This piece joins a camera crane's boom to its tilt axis. The boom tube, 165.1 mm in diameter, runs right through it and is held by a plate at each end. Datum: the tilt axis, square to the tube. Right and left are as seen from the boom's front end, looking back.

On each side a steel trunnion seats 101 mm from the middle: spigot 60 mm, 10 deep, with eight M8 screws on an 81 circle. On the right side a gear sector also seats, with eight M10 screws and two 8 mm dowels on a 144 circle, the dowels straight above and below the axis. Both screw patterns start 22.5° from the dowels' line. A 19 mm upright plate stands on top, over the axis. On top a gyro needs two M4 holes, at ±29 and 90 rearward; below, a cable clip needs one M5, 72 right, 70 forward.

The sector brings 3,000 N m at peak, from a pinion below the axis that meets its teeth at a radius of 340 mm. Outdoor use; 4 a year.

I need two flat, parallel sides with a round tube between them, so I start from square tube in 6061-T6: 203.2 mm with a 12.7 mm wall. Its inside is 177.8 mm, which leaves 6 mm beside the boom tube for the ends of the screws.

The length is 300 mm. The tilt torque then reaches the boom as a pair of forces, 3,000 / 0.3 = 10 kN at each end plate.

Welding pulls the tube out of true. So both sides are faced afterwards, to 202 mm across, and both 60 mm seats are bored then too. That leaves 12.1 mm of wall for threads.

At the sector's circle the peak torque is 3,000 / 0.072 = 42 kN. Eight M10 screws at 25 kN grip with about 30 kN at a friction of 0.15. The dowels take the other 12 kN, 6 kN each. The tooth force itself, 3,000 / 0.34 = 8.8 kN, adds up to 4.4 kN to the lower one. That makes 10,400 / (8 x 12.1) = 107 MPa on the aluminium, which yields at about 240.

The part in CadQuery (millimetres):

```python
"""Hub. Lies along the boom: Z runs forward from its rear end, Y is up, and X points right as seen from the front. The tilt axis is at Z = 150."""

import cadquery as cq

LEAD = 0.5  # lead-in on seats and spigots
DOWEL = 8
HUB = 203.2
HUB_L = 300
HUB_T = 12.7
HUB_SIDE = 101
TRUNNION_PILOT = 60
SECTOR_FACE = cq.Workplane("YZ", origin=(HUB_SIDE, 0, HUB_L / 2))
GYRO_SIZE, GYRO_AT = (70, 60, 40), (0, 90)  # across the boom, and back from the tilt axis
CLIP_AT = (55, -70)
CLIP_SCREW = 17


def unit_bolts(size):
    """Where an electrical unit is screwed down."""
    x, y = size[0] / 2 - 6, size[1] / 2 - 12
    return [(sx * x, sy * y) for sx in (1, -1) for sy in ((1, -1) if size[1] > 80 else (0,))]


# Square tube with both sides machined flat
hub = (
    cq.Workplane("XY")
    .rect(HUB, HUB)
    .extrude(HUB_L)
    .edges("|Z")
    .fillet(2)
    .cut(cq.Workplane("XY").rect(HUB - 2 * HUB_T, HUB - 2 * HUB_T).extrude(HUB_L))
    .intersect(cq.Workplane("XY").rect(2 * HUB_SIDE, HUB).extrude(HUB_L))
)

# Trunnion seats and bolts, through both sides
hub = hub.copyWorkplane(SECTOR_FACE).hole(TRUNNION_PILOT)
hub = hub.faces("<X or >X").edges("%CIRCLE").chamfer(LEAD)
hub = hub.copyWorkplane(SECTOR_FACE).polarArray(40.5, 22.5, 360, 8).hole(8)

# Sector bolts and dowels, in the right side only
hub = hub.copyWorkplane(SECTOR_FACE).polarArray(72, 22.5, 360, 8).hole(10, HUB_T)
hub = hub.copyWorkplane(SECTOR_FACE).pushPoints([(72, 0), (-72, 0)]).hole(DOWEL, HUB_T)

# Clip screw, from below
hub = (
    hub.copyWorkplane(cq.Workplane("XZ", origin=(0, -HUB / 2, HUB_L / 2)))
    .pushPoints([(CLIP_AT[0] + CLIP_SCREW, -CLIP_AT[1])])
    .hole(5, HUB_T)
)

# Gyro screws, from above
top = cq.Plane(origin=(GYRO_AT[0], HUB / 2, HUB_L / 2 - GYRO_AT[1]), xDir=(1, 0, 0), normal=(0, 1, 0))
hub = hub.copyWorkplane(cq.Workplane(top)).pushPoints(unit_bolts(GYRO_SIZE)).hole(4, HUB_T)

result = hub
```
